Behind the 300 mm wide saddle of a router's head, a level shelf over the gantry beam must carry the cross drive. Distances run back from the saddle's rear face. The pinion's axis stands at 157. Its gearbox, 110 mm square at the motor end, goes up through the shelf; the drive's plate hangs below, with M10 threads 76 to each side and 15 and 62 behind the axis, and must shift 3 mm either way to set the teeth. Strikers under both ends, 208 back, meet end buffers with 7.2 kN. Limit switches, oil lines, a cable arm, the head's earth lead and the side covers also fix here. The shelf's underside lies 65 above the beam. Forty a year.

Everything here fastens to one flat level, so the part is a plate: 6061-T6, 20 thick, 300 wide and 253 deep, routed and then tapped in a jig. Aluminium keeps the moving head light.

A 120 mm square window lets the gearbox up from below with 5 mm to spare each side, enough for the 3 mm of adjustment. Four slots, 17 x 11, let the M10 screws move with it, and two M6 threads in the rear edge take the screws of a jack block.

The buffers set the strength. A blow bends the 90 mm limb beside the window: 7,200 N x 111 mm / (20 x 90² / 6) = 30 MPa, even without help from the rear bridge. It lands 47 mm below the plate's middle, so twist adds about 33 MPa of shear. At the saddle the same blow makes 1.5 kN m. Four M8 threads in the front edge take it, the outer pair 264 apart, so a screw sees 5.7 kN at most.

The part in FreeCAD (millimetres):

```python
"""Deck. The saddle's rear face is at x = 158, and x runs forward; z = 0 is the underside."""

import math
import FreeCAD as App
import Part
from FreeCAD import Vector

PITCH = {3: 0.5, 4: 0.7, 5: 0.8, 6: 1, 8: 1.25, 10: 1.5, 12: 1.75, 16: 1.5, 20: 2.5}  # M16 is the fine thread of cable glands
CLEAR = {3: 3.2, 4: 4.5, 5: 5.5, 6: 6.6, 8: 9, 10: 11, 12: 13.5}
BLOCK = {30: (45, 6, 60, 97.4, 70, 40, 40, 10), 25: (40, 5.5, 48, 84, 58, 35, 35, 8), 20: (30, 4.6, 44, 77.5, 50.5, 36, 32, 6)}
Y_RAIL_L = 2580
Y_SEAT = (Y_RAIL_L, 35, 18)
MODULE = 2
TEETH = 30
TOOTH_PITCH = 20 / 3
PINION_R = TEETH * TOOTH_PITCH / (2 * math.pi)
RACK_W = 24
MESH = RACK_W - MODULE + PINION_R  # from the rack's back to the pinion's axis
Y_RACK_X = 55
DRIVE_SLOT = 17
DRIVE_SCREWS = [(x, y) for x in (-76, 76) for y in (-15, -62)]
JACK_SCREWS = [(-20, 0), (20, 0)]
STRIKER, STRIKER_SCREWS = (40, 50, 52), [(0, -13), (0, 13)]  # two M10 in line with the blow, 7 kN on the first
SWITCH_HOLE = 12.5
BEAM = (200, 350, 8)
Y_STOP_X, Y_SWITCH_X, Y_SWITCH_Y = -50, -12, 110
Y_CLAMP_Y = -122
Y_TOW_SCREWS = [(-82, Y_CLAMP_Y - 12), (-82, Y_CLAMP_Y + 12)]
DECK_EARTH = (-78, 48)
OIL_TUBE = 4
DECK_SLOT_X = 146
DECK_SLOT = (64, 12)
DECK_DRIP = (33, -105)
SADDLE = (300, 755, 25)
SADDLE_X = BEAM[0] / 2 + Y_SEAT[2] + BLOCK[25][0]
DECK_BACK, DECK_T, DECK_WINDOW, DECK_WINDOW_R, DECK_SCREWS_Y = -95, 20, 120, 8, (-132, -55, 55, 132)
SIDE_SCREWS_X = (10, 110)
X, Y, Z = Vector(1, 0, 0), Vector(0, 1, 0), Vector(0, 0, 1)


def around(centres, spots):
    return [(a + x, b + y) for a, b in centres for x, y in spots]


def slab(x0, x1, y0, y1, z0, z1):
    return Part.makeBox(x1 - x0, y1 - y0, z1 - z0, Vector(x0, y0, z0))


def holes(spots, d):
    """Holes through the deck."""
    return [Part.makeCylinder(d / 2, DECK_T, Vector(x, y, 0)) for x, y in spots]


def tapped(points, direction, m, depth):
    """Blind threads, drilled two pitches deeper."""
    drill = round(m - PITCH[m] + 0.01, 1)
    cutters = []
    for p in points:
        cutters.append(Part.makeCylinder(m / 2, depth, p, direction))
        cutters.append(Part.makeCylinder(drill / 2, depth + 2 * PITCH[m], p, direction))
    return cutters


def window(x, y, width, height, radius):
    box = slab(x - width / 2, x + width / 2, y - height / 2, y + height / 2, 0, DECK_T)
    upright = [e for e in box.Edges if abs(e.CenterOfMass.z - DECK_T / 2) < 0.01]
    return box.makeFillet(radius, upright)


def slot(x, y, length, width, turn=0):
    r = width / 2
    a = length / 2 - r
    outline = Part.Wire([
        Part.LineSegment(Vector(-a, -r, 0), Vector(a, -r, 0)).toShape(),
        Part.Arc(Vector(a, -r, 0), Vector(a + r, 0, 0), Vector(a, r, 0)).toShape(),
        Part.LineSegment(Vector(a, r, 0), Vector(-a, r, 0)).toShape(),
        Part.Arc(Vector(-a, r, 0), Vector(-a - r, 0, 0), Vector(-a, -r, 0)).toShape(),
    ])
    solid = Part.Face(outline).extrude(Vector(0, 0, DECK_T))
    solid.rotate(Vector(0, 0, 0), Z, turn)
    solid.translate(Vector(x, y, 0))
    return solid


Y_DRIVE_X = Y_RACK_X - MESH
Y_SWITCHES = [(Y_SWITCH_X, s * Y_SWITCH_Y) for s in (-1, 1)]
STRIKERS = [(Y_STOP_X, s * (SADDLE[0] - STRIKER[1]) / 2) for s in (-1, 1)]

half = SADDLE[0] / 2
deck = slab(DECK_BACK, SADDLE_X, -half, half, 0, DECK_T)
cutters = [window(Y_DRIVE_X, 0, DECK_WINDOW, DECK_WINDOW, DECK_WINDOW_R)]
cutters += [slot(Y_DRIVE_X + y, x, DRIVE_SLOT, CLEAR[10]) for x, y in DRIVE_SCREWS]  # slots set the mesh
cutters += holes(Y_SWITCHES, SWITCH_HOLE)
cutters += holes([*Y_TOW_SCREWS, DECK_EARTH], 6)  # M6
cutters += holes(around(STRIKERS, STRIKER_SCREWS), CLEAR[10])
cutters.append(slot(DECK_SLOT_X, 0, *DECK_SLOT, 90))  # oil lines and the lower Z switch's lead
cutters += holes([DECK_DRIP], OIL_TUBE)
cutters += tapped([Vector(SADDLE_X, y, DECK_T / 2) for y in DECK_SCREWS_Y], -X, 8, 22)
cutters += tapped([Vector(DECK_BACK, y, DECK_T / 2) for y, _ in JACK_SCREWS], X, 6, 16)
for s in (-1, 1):
    cutters += tapped([Vector(x, s * half, DECK_T / 2) for x in SIDE_SCREWS_X], Y * -s, 6, 16)

result = deck.cut(cutters)
Part.show(result)
```
